A home battery for garages has its fuse behind a small steel hatch in the side. This part keeps water and dust out round that hatch.

- Datum: hatch centre, x across, y up.
- The hatch is flat, 98 x 48 mm. It closes onto a flat painted steel frame, inside a panel opening of 100.4 x 50.4 mm with corners of 4.2 mm radius.
- The frame's window is 88 x 38 mm, less a lug of 8.5 mm radius round each screw, and all the corners that this leaves are rounded to 4 mm. Keep it clear.
- Screws at (±38, 17.5) and (±41, -17.5). Round each, the frame has a bare dimple 1 mm high and 10.4 mm wide at its foot. The hatch must land on these dimples, metal to metal, for earthing.
- IP65, for years between openings.
- It stays on the frame when the hatch is off.
- 10,000 a year.

The dimples fix the gap at 1 mm, so the thickness alone sets the squeeze. Foam of 1.5 mm is pressed by 0.5 / 1.5 = 33%, and more once both faces are painted. Closed-cell EPDM doesn't soak up water and stands weather. It is a flat outline, so it is die cut from self-adhesive sheet and stuck to the frame.

The outside is 100 x 50 mm. That is 1 mm past the hatch all round, so the hatch's rim still lands on foam if it sits a little off centre, and 0.2 mm remains to the panel. The inside follows the frame's window, which leaves a band 6 mm wide along the straight sides.

The holes round the screws are 11 mm, 0.3 mm clear of each dimple's foot, so no foam holds the hatch off the metal. A ring of foam at least 3 mm wide remains between each hole and the window.

CAD program (CadQuery, mm):

```python
"""Hatch gasket."""

import cadquery as cq

GASKET_PLAY = 0.3  # round the stops that set a gasket's squeeze
HATCH_W = 98
HATCH_H = 48
HATCH_R = 3
HATCH_SCREWS = [(-38, 17.5), (38, 17.5), (-41, -17.5), (41, -17.5)]
HATCH_WINDOW = (88, 38)
HATCH_LUG = 8.5
HATCH_GASKET_T, HATCH_SQUEEZED, HATCH_DIMPLE = 1.5, 1, 8.4


def hatch_window():
    """As large as the hatch's gasket allows, with a lug round each screw."""
    lugs = (
        cq.Workplane("XY")
        .pushPoints(HATCH_SCREWS)
        .circle(HATCH_LUG)
        .extrude(HATCH_GASKET_T)
    )
    return (
        cq.Workplane("XY")
        .rect(*HATCH_WINDOW)
        .extrude(HATCH_GASKET_T)
        .cut(lugs)
        .edges("|Z")
        .fillet(HATCH_R + 1)
    )


gasket = (
    cq.Workplane("XY")
    .rect(HATCH_W + 2, HATCH_H + 2)
    .extrude(HATCH_GASKET_T)
    .edges("|Z")
    .fillet(HATCH_R + 1)
    .cut(hatch_window())
    .faces(">Z")
    .workplane(origin=(0, 0, HATCH_GASKET_T))
    .pushPoints(HATCH_SCREWS)
    .hole(HATCH_DIMPLE + 2 * (HATCH_SQUEEZED + GASKET_PLAY))
)

result = gasket
```
